The exhaust of two air ejectors, about 90 litres a minute plus what they draw in, has to be quietened before it leaves the cover's two grilles. The cover's room is 19 x 20.4 mm at its mouth and 18.5 mm deep, and its walls lean in by 1 degree. Two round-ended screw towers, 7.2 mm wide, reach in from both sides of the 19 mm width to 3.2 mm from the centre. The ejectors end 9.5 mm inside the mouth, and their air needs some space to spread. Each gripper uses two of these parts, or 3,000 a year, one on the other, and they must stay put without help.

All the air has to pass through the material and none round it, so the pad fills the room's whole section round the two towers, and has no holes. Open, porous felt does this, and a steel-rule die cuts it from sheet.

Each pad is 3 mm thick. Two make 6 mm at the grille end and leave 3 mm in front of the ejectors for the air to spread. Over some 300 mm² of felt, 90 litres a minute go in at 5 m/s. The pads lie flat on the cover's end wall, though, so the air gathers towards the two grilles, which are open over 36 mm² each, and leaves the felt at about 21 m/s. What the ejectors draw in comes on top. The felt has to be open enough for that speed, or it holds the ejectors back.

The outline is 0.2 mm larger all round than the room's mouth, and the soft felt still goes in by thumb. Where the pads lie, the walls have leaned in by another 0.2 to 0.3 mm, so the felt is pressed at its edge by 0.4 to 0.5 mm a side. That holds the pad and closes the gap, and the exhaust pushes it against the grilles.

The die sets this size, as a steel-rule die holds felt to about 0.2 mm a side. With an outline 0.1 mm smaller than the mouth, the press would be only 0.1 to 0.2 mm a side, and a pad cut small would sit loose, with up to 0.1 mm of gap round it. With this one, even a small pad is pressed by 0.2 mm a side.

The part in OpenSCAD (millimetres):

```openscad
// Silencer felt.

$fn = 96;

COVER_L = 22;
COVER_W = 23.4;
COVER_R = 3;
COVER_WALL = 1.5;
COVER_SCREW_X = 6.8;
TOWER_D = 7.2;
FELT_T = 3;
FELT_GAP = -0.2;  // larger than the room's mouth, so that even a pad cut small is pressed

module slot(start, end, width) {
    hull()
        for (p = [start, end])
            translate(p) circle(d = width);
}

module cover_outline(inset = 0) {
    offset(r = COVER_R - inset)
        square([COVER_L - 2 * COVER_R, COVER_W - 2 * COVER_R], center = true);
}

// The inside of the silencer cover, which goes round the two screw towers.
module silencer_room(gap = 0) {
    offset(r = 1) offset(delta = -1)
        difference() {
            cover_outline(COVER_WALL + gap);
            for (side = [-1, 1])
                slot([side * COVER_SCREW_X, 0], [side * COVER_L, 0], TOWER_D + 2 * gap);
        }
}

linear_extrude(FELT_T) silencer_room(FELT_GAP);
```
